In a fire-rated busway, insulating boards lie along the upper and lower edges of a clamped pack of bars. A steel channel runs over each board. This part fills the gap between board and channel, whose size changes with the height of the bars and their tape.

- The gap is 2 mm nominal.
- Side boards limit the width to 32 mm.
- Lengthwise, measured from the section's middle, there is room from a ceramic anchor's face at 18.5 mm to a steel guard at 1,158 mm. The other half of each edge takes a second part.
- It must press lightly on the board and must not hold the channel off its bolts.
- No open flue may remain along the pack, as some sections stand upright.
- The bars run up to 70 K above the room in service, and may reach an estimated 550 °C in a fire.
- 4,000 a year.

A hard strip would rattle in a large gap and hold the channel off in a small one. The pad is therefore soft: alkaline-earth silicate felt, which does not burn and withstands the 550 °C of the bars. Aluminium silicate felt would do so too, but the EU classes its fibres as presumed to cause cancer when breathed in, and cutting sets fibres free. Rubber would be lost in the fire and leave a flue.

The felt is 3 mm thick for a 2 mm gap, so it is squeezed by a third. It still touches both faces until the gap opens to 3 mm, and it gives way further if the bars are tall.

Each strip is 31 mm wide, which leaves 0.5 mm at each side board, and 1,138.5 mm long, with 0.5 mm left at the anchor and at the guard. It has no holes or shaped ends, so it is simply cut with a knife from the roll and needs no tooling.

The model, in CadQuery:

```python
"""Edge pad, not yet squeezed. The origin is the strip's own middle, 588.25 mm from the section's middle."""

import cadquery as cq

LENGTH = 2600  # over the bar ends
PLAY = 1  # in all, between a strip and its neighbours
BAR_T = 6
WRAP_T = 1  # ten layers of mica tape
PAD_T = 3
STACK_PITCH = BAR_T + 2 * WRAP_T
LIVE_W = 4 * STACK_PITCH
NOTCH_L = 40
ANCHOR_ROOM = NOTCH_L - 2 * WRAP_T
GUARD_L = 142
GUARD_X = LENGTH / 2 - GUARD_L
CORE_L = 2 * GUARD_X - PLAY
length = (CORE_L - ANCHOR_ROOM) / 2
width = LIVE_W - PLAY
height = PAD_T

result = cq.Workplane("XY").box(length, width, height)
```
